Design the rotating body at a robot's waist. The datum is the centre of the face on which the first reducer's case bears; heights go up and angles run from straight ahead.

- Reducer, from below: flange 250, pilot 210 × 18, sixteen M10 holes on a 233 circle at odd multiples of 11.25°. Use as many as you can; the two at ±11.25° also hold a stop dog.
- Its gear, 180 across, turns between 29 and 45 high.
- Motor, from above: flange at 92, axis 110 out at 112.5°, spigot 110, four M8 on a 145 circle. Its pinion is 48 across, its shaft reaches down 65, and the washer and screw on the shaft's end reach down 73.
- A fixed 60 mm tube rises through the centre, and grease must stay in.
- A shoulder bracket with a sole 130 × 124 stands at 92, centred 109 ahead.
- A cable clamp stands at 92, centred 112 out at −108°, on two M5 screws 62 apart, square to the radius.
- The fixed base has a 6 mm reamed hole at −90°, 60 below the datum, for finding zero.

The shoulder puts in 4,000 N m at peak. Soft covers leave a radius of 194 from 63 upward, and need fixing points. 300 a year, indoors.

Seats for a reducer and a motor, a gear room and a broad deck in one piece call for a casting, and at 300 a year sand-cast iron keeps the pattern cheap. It is cast top down and machined from both sides.

A thick barrel, about 268 across, stands on the reducer. Above it lies a deck 29 thick and up to 377 across, inside the covers' 194 radius. The bracket's four M16 screws come up through this deck from below, two inside the barrel and two outside it, and two pins place it.

Fourteen of the reducer's sixteen holes are used. The other two would break into the pinion's room, which is bored 56 for a 48 pinion.

The motor's seat has a gland for an O-ring, and a lip seal round the tube closes the top. The bracket's two inner screw holes also open into the gear room, so its sole is set in liquid gasket. Threads round the barrel and on the deck take the covers' posts and a cable clamp. A grease inlet and outlet, and a reamed hole for finding zero, complete it.

CAD program (CadQuery, mm):

```python
"""Turret. Its z = 0 lies 30 above the brief's datum, the face on which the reducer's case bears."""

import math
import cadquery as cq

PITCH = {5: 0.8, 8: 1.25, 10: 1.5}
TAP_DRILL = {5: 4.2, 6: 5, 8: 6.8, 10: 8.5}
LEAD_IN = 0.5  # chamfer of every seat, spigot and shaft end
RAMP = (2.5, 30)  # the lead-in of a seat that an O-ring slides into: deep, and its angle to the axis
TIGHT = 0.02
STOCK = 3
CAST_FILLET = 4
MOTOR_GLAND = (1.15, 2)


def polar(r, angle):
    return r * math.cos(math.radians(angle)), r * math.sin(math.radians(angle))


def round_body(profile):
    return cq.Workplane("XZ").polyline(profile).close().revolve(360, (0, 0), (0, 1))


def blind_hole(d, depth, core, drilled, sink=()):
    """A finished hole over its pointed core drill, mouth on z = 0; sink is a spot face above it (across, high)."""
    top = [(sink[0] / 2, 0), (sink[0] / 2, sink[1]), (0, sink[1])] if sink else [(0, 0)]
    return round_body([
        (0, -drilled - core / 2 * math.tan(math.radians(20))), (core / 2, -drilled), (core / 2, -depth),
        (d / 2, -depth), (d / 2, 0), *top,
    ]).val()


def tapped(size, inside, sink=()):
    """A tapped hole for a screw that reaches this far inside."""
    depth = math.ceil(inside + 1.5 * PITCH[size])
    return blind_hole(size, depth, TAP_DRILL[size], depth + round(2 * PITCH[size], 1), sink)


def reamed(d, depth):
    return blind_hole(d, depth, round(d) - 0.2, depth + 0.5)


def placed(cutter, plane, points=((0, 0),)):
    return cq.Workplane(plane).pushPoints(list(points)).eachpoint(lambda loc: cutter.moved(loc), True)


def radial(r, z, angle):
    """The plane at a point of the skirt that faces away from the axis."""
    return cq.Plane(origin=(*polar(r, angle), z), xDir=(0, 0, 1), normal=(*polar(1, angle), 0))


MASTERING_PIN = 6
J1_SEAL = (60, 75, 8)
GREASE_THREAD = 6
PAD = 16
TURRET_FOOT, TURRET_ROOF, CLAMPING_LEDGE, TURRET_TOP = -30, 35, 48, 62
TURRET_OUTSIDE = [(0, TURRET_FOOT - STOCK), (134, TURRET_FOOT - STOCK), (136, 33), (188, 33), (188.5, CLAMPING_LEDGE), (180, CLAMPING_LEDGE), (179.5, TURRET_TOP + STOCK), (0, TURRET_TOP + STOCK)]
TURRET_ROOM = [(0, TURRET_FOOT - 10), (102, TURRET_FOOT - 10), (99, 33), (0, 33)]
J1_MOTOR_ANGLE = 112.5
J1_MOTOR = polar(110, J1_MOTOR_ANGLE)
MOTOR_SPIGOT = (110, 5)
PINION_BOSS, PINION_ROOM = 42, (56, 75)
REDUCER_PILOT = (210, 18)
J1_GREASE = [(-72, -20), (14, -74)]  # inlet and outlet
SKIRT_Z, SKIRT_ROOT = 13, 134

FOOT = cq.Plane(origin=(0, 0, TURRET_FOOT), xDir=(1, 0, 0), normal=(0, 0, -1))
TOP = cq.Plane(origin=(0, 0, TURRET_TOP), xDir=(1, 0, 0), normal=(0, 0, 1))
MOTOR_FACE = cq.Plane(origin=(*J1_MOTOR, TURRET_TOP), xDir=(1, 0, 0), normal=(0, 0, 1))
TURRET_CLAMP = cq.Plane(origin=(*polar(112, -108), TURRET_TOP), xDir=(*polar(1, -18), 0), normal=(0, 0, 1))

# The casting, with a fillet in each hollow corner of the metal
outside = (
    round_body(TURRET_OUTSIDE)
    .edges("%CIRCLE")
    .filter(lambda e: round(e.radius(), 3) in (136, 180))
    .fillet(CAST_FILLET)
)
boss = round_body([(0, TURRET_FOOT - STOCK), (PINION_BOSS - 2, TURRET_FOOT - STOCK), (PINION_BOSS, 40), (0, 40)]).translate((*J1_MOTOR, 0))
room = round_body(TURRET_ROOM).edges(cq.selectors.RadiusNthSelector(0)).fillet(CAST_FILLET)
turret = outside.union(boss).cut(room)
# where the boss meets the skirt and the flange
turret = turret.edges(cq.selectors.BoxSelector((-95, 90, -20), (-5, 150, 34))).fillet(CAST_FILLET)

# Milled faces
turret = turret.cut(cq.Workplane(FOOT).circle(304 / 2).extrude(STOCK + 1))
turret = turret.cut(cq.Workplane(TOP).circle(362 / 2).extrude(STOCK + 1))

# Seat of the reducer
pilot, deep = REDUCER_PILOT[0] / 2, TURRET_FOOT + REDUCER_PILOT[1] + 1
turret = turret.cut(round_body([
    (0, TURRET_FOOT), (pilot + RAMP[0] * math.tan(math.radians(RAMP[1])), TURRET_FOOT),
    (pilot, TURRET_FOOT + RAMP[0]), (pilot, deep), (0, deep),
]))

# Seat of the shaft seal, and the bore below it
seal, seal_floor = J1_SEAL[1] / 2, TURRET_TOP - J1_SEAL[2]
turret = turret.cut(round_body([
    (0, seal_floor - 22), (32, seal_floor - 22), (32, seal_floor), (seal, seal_floor),
    (seal, TURRET_TOP - LEAD_IN), (seal + LEAD_IN, TURRET_TOP), (0, TURRET_TOP),
]))

# Seat of the motor with its gland, and the pinion's room
spigot, spigot_floor = MOTOR_SPIGOT[0] / 2, -MOTOR_SPIGOT[1] - 1
turret = turret.cut(round_body([
    (0, -PINION_ROOM[1]), (PINION_ROOM[0] / 2, -PINION_ROOM[1]), (PINION_ROOM[0] / 2, spigot_floor),
    (spigot, spigot_floor), (spigot, -MOTOR_GLAND[0]), (spigot + MOTOR_GLAND[1], -MOTOR_GLAND[0]),
    (spigot + MOTOR_GLAND[1], 0), (0, 0),
]).translate((*J1_MOTOR, TURRET_TOP)))

# Screws of the reducer's case: none under the motor, longer ones at the dog
case_places = [polar(233 / 2, 11.25 + 22.5 * k) for k in range(16) if k not in (10, 11)]
turret = turret.cut(placed(tapped(10, 40 - 25), FOOT, case_places[1:-1]))
turret = turret.cut(placed(tapped(10, 50 - 34), FOOT, [case_places[0], case_places[-1]]))

# A pin or a gauge lines the axis up at zero, to set the encoder's count
turret = turret.cut(placed(reamed(MASTERING_PIN, 11), radial(135, -15, -90)))

# Screws of the motor
turret = turret.cut(placed(tapped(8, 25 - 12), MOTOR_FACE, [polar(145 / 2, J1_MOTOR_ANGLE + 45 + 90 * k) for k in range(4)]))

# Bolts and dowels of the bracket
bracket_bolts = [(x, y) for x in (66, 152) for y in (-42, 42)]
ROOF = cq.Workplane("XY", origin=(0, 0, TURRET_ROOF))
turret = turret.cut(ROOF.pushPoints(bracket_bolts).circle(17.5 / 2).extrude(TURRET_TOP - TURRET_ROOF))
turret = turret.cut(ROOF.pushPoints(bracket_bolts).circle(26 / 2).extrude(-4))
turret = turret.cut(placed(reamed(10 - TIGHT, 13), TOP, [(109, -42), (109, 42)]))

# Screws of the clamp
turret = turret.cut(placed(tapped(5, 12 - 4), TURRET_CLAMP, [(-31, 0), (31, 0)]))

# Grease holes
turret = turret.cut(cq.Workplane(TOP).pushPoints(J1_GREASE).circle(TAP_DRILL[GREASE_THREAD] / 2).extrude(-30))
turret = turret.cut(cq.Workplane(TOP).pushPoints(J1_GREASE).circle(GREASE_THREAD / 2).extrude(-9))

# Standoffs of the covers: light ones on spot faces round the skirt, heavy ones on the top
skirt_hole = tapped(5, 8, (PAD + 2, 4))
for angle in (-150, -112, -67, -45, -7, 158, 174, 30, 68):
    turret = turret.cut(placed(skirt_hole, radial(SKIRT_ROOT, SKIRT_Z, angle)))
turret = turret.cut(placed(tapped(8, 12), TOP, [(-8, -160), (-122, -108), (-130, 50)]))

result = turret
```
